Please draw the upper shaft of a toy excavator. Two are used in each kit: one carries the arm, the other is a spare shaft for the child's own ideas.

From the vehicle's middle, the two side frames lie between 25 and 35 mm out on both sides. The shaft turns in their 7.8 mm holes, whose outer mouths are 8.5 mm wide and 0.6 mm deep. Outside each frame, from 36 to 50 mm, sits a hub with a cross-shaped bore 7.6 mm across and 2.1 mm wide, which must turn with the shaft. The arm's rod, with a 7.8 mm hole, turns freely on it 10 mm off the middle. Clips that fit a 7.5 mm shaft are pushed on from the side.

The arm weighs 0.4 N. A child slides the shaft in from one side and should feel when it is home. There may be water about, and no oil. 100,000 a year.

The hubs settle the section: a cross 7.5 mm over its arms and 2 mm thick, with rounded tips that run in the 7.8 mm holes. A round shaft would run as well but couldn't turn the hubs.

To fill both hubs it must reach about 50 mm each way, so it is 100 mm long. A collar 8.2 mm across and 1 mm wide starts 14 mm from one end. It is too big for the 7.8 mm hole but enters the 8.5 mm mouth, so the shaft stops there when pushed home. About half of the collar stays outside the frame, in the 1 mm gap before the hub.

Acetal runs dry on plastic and doesn't mind water. The arm's 0.4 N bends it hardly at all. It is injection moulded, parted along one arm of the cross, and both ends are chamfered to find the bores.

CAD program (build123d, mm):

```python
"""Upper axle. z runs along the shaft from the end next to the collar, which lies about 49.5 mm out from the vehicle's middle."""

from build123d import *

LEAD_IN = 0.4
AXLE_D, AXLE_ARM = 7.5, 2
UPPER_AXLE = 100
COLLAR_D, COLLAR_WIDTH, COLLAR_FROM_END = 8.2, 1, 14
CUT = Mode.SUBTRACT
UP = (Align.CENTER, Align.CENTER, Align.MIN)


def outline(points, plane=Plane.XY):
    with BuildSketch(plane) as sketch:
        Polygon(*points, align=None)
        if sketch.face().normal_at().Z < 0:
            Polygon(*points[::-1], align=None, mode=Mode.REPLACE)
    return sketch.sketch


def turned(points, mode=Mode.ADD):
    """Revolves (radius, z) points about z."""
    revolve(outline(points, Plane.XZ), Axis.Z, mode=mode)


def cross(across, arm):
    with BuildSketch() as section:
        Rectangle(2 * across, arm)
        Rectangle(arm, 2 * across)
        Circle(across / 2, mode=Mode.INTERSECT)
    return section.sketch


def axle(length):
    extrude(cross(AXLE_D, AXLE_ARM), amount=length)
    r = AXLE_D / 2
    for z, way in ((0, 1), (length, -1)):
        turned([(r - 2 * LEAD_IN, z - way * LEAD_IN), (r + LEAD_IN, z - way * LEAD_IN), (r + LEAD_IN, z + way * 2 * LEAD_IN)], CUT)


with BuildPart() as part:
    axle(UPPER_AXLE)
    with Locations((0, 0, COLLAR_FROM_END)):
        Cylinder(COLLAR_D / 2, COLLAR_WIDTH, align=UP)

result = part.part
```
